The front of a household robot rests on one swivelling caster. Its hard hub needs a running surface that is quiet and doesn't mark wooden floors.

- Hub: acetal, 21 mm wide, 17 mm in diameter at the middle and 16.8 at its ends. A rib in the middle is 2 mm wide and 18.6 in diameter.
- The hub's axis is 13 mm above the floor.
- The axis trails the swivel axis by 9 mm. The round housing that swivels with it leaves a radius of 22.5 mm about the swivel axis.
- Load: at most the whole robot, 39 N. The caster swivels under load, often on the spot.
- Dust, hair and damp floors.
- 300,000 a year.

A soft thermoplastic elastomer, moulded straight over the hub, needs no fitting step. It doesn't bond reliably to acetal, so it closes round the hub's rib, which keeps it from creeping sideways.

The axle height sets a radius of 13 mm. A plain cylinder of that radius and 21 mm width would put its corners √(10.5² + 22²) = 24.4 mm from the swivel axis, outside the 22.5 allowed. The tyre is therefore a barrel that falls along an arc to a radius of 9.75 at its ends, where the corners come to 21.5 mm.

The crown also touches a hard floor over a short width, so the tyre scrubs less when the caster swivels on the spot. The rubber is 4.5 mm thick beside the rib, 3.7 over it, and about 1.4 at the ends, which carry no load on a flat floor.

The part in CadQuery (millimetres):

```python
"""Caster tyre, laid on its side: z runs along the axle, from the middle of the hub."""

import math
import cadquery as cq

DRAFT = 0.6
CASTER_WHEEL_D = 26
CASTER_W = 21
CASTER_END_D = 19.5
CASTER_HUB_D = 17


def hub_r(z):
    """The radius of the hub, which narrows by the draft from its middle to its ends."""
    return CASTER_HUB_D / 2 - abs(z) * math.tan(math.radians(DRAFT))


def make_caster_tyre():
    r, end, w = CASTER_WHEEL_D / 2, CASTER_END_D / 2, CASTER_W / 2
    rib = (CASTER_HUB_D + 1.6) / 2  # rib that keys the tyre
    return (
        cq.Workplane("XZ")
        .moveTo(hub_r(w), -w)
        .lineTo(end, -w)
        .threePointArc((r, 0), (end, w))
        .lineTo(hub_r(w), w)
        .lineTo(hub_r(1), 1)
        .lineTo(rib, 1)
        .lineTo(rib, -1)
        .lineTo(hub_r(1), -1)
        .close()
        .revolve(360, (0, 0), (0, 1))
    )


result = make_caster_tyre()
```
